- On the left end of a shear's moving blade beam, this part backs the bronze slider that runs on the front of a guide bar. It also helps to carry the pull rod's pin.
- Datum (mm): middle of the slider's back, shim included.
- Slider: 38 x 240, upright, with three M6 screws at 90 pitch that reach 10 past its back.
- Beam's end plate: outer face 43 inboard, from 380 below to 140 above.
- Cheek for the pin: 20 thick, from 5 inboard to 15 outboard, 285 to 380 below. Its front edge lies in the datum plane.
- Loads in the heaviest cut: slider 15 kN forward, the rod's slant included; cheek 14 kN down.
- Stiffness: the blade gap is set as fine as 0.07.
- Room: 25 in front, 20 outboard, 147 above; the rod's eye moves 6 behind.
- 60 a year.

The slider's thrust bends this part outward from the beam's end plate, and whatever it gives opens the blade gap. Stiffness therefore sets its thickness.

It is S355 plate, 58 x 20 x 515, flame-cut because flat bar comes 50 or 60 wide, and welded to the end plate. Counting only the 240 behind the slider, the heaviest cut bends it by 15,000 x 43³ / (3 x 210,000 x 160,000) = 0.012 mm. At 10 mm thick it would give 0.09, more than the smallest gap. The 20 mm plate sees 15,000 x 43 / 16,000 = 40 N/mm².

It runs down to 380 below the slider's middle because the cheek needs something to hang on. In front and outboard it leaves 5 to its neighbours.

The slider's seat is milled in the welded beam, where it can be brought true to the guide. The three M6 holes are blind, 14 deep.

CAD program (FreeCAD, mm):

```python
"""Left front jaw."""

import FreeCAD as App
import Part
from FreeCAD import Vector

NY = Vector(0, -1, 0)
ORIGIN = Vector(0, 0, 0)


def spaced(count, pitch):
    return [(k - (count - 1) / 2) * pitch for k in range(count)]


BEAM_X = 1637
END_T = 20
JAW_X = (BEAM_X + END_T, 1715)
JAW_T = 20
JAW_Z = (725, 1240)
GUIDE_X = 1700
SLIDER_Z = 1105
SLIDER_HOLES = spaced(3, 90)


def jaw(m, depth):
    """One of the two plates that embrace a guide bar; y = 0 is the face toward the rear."""
    plate = Part.makeBox(
        JAW_X[1] - JAW_X[0],
        JAW_T,
        JAW_Z[1] - JAW_Z[0],
        Vector(JAW_X[0] - GUIDE_X, -JAW_T, JAW_Z[0] - SLIDER_Z),
    )
    holes = [Part.makeCylinder(m / 2, depth, Vector(0, 0, z), NY) for z in SLIDER_HOLES]
    return plate.cut(holes)


def make_right_front_jaw():
    return jaw(6, 14)


piece = make_right_front_jaw()

result = piece.mirror(ORIGIN, Vector(1, 0, 0))
Part.show(result)
```
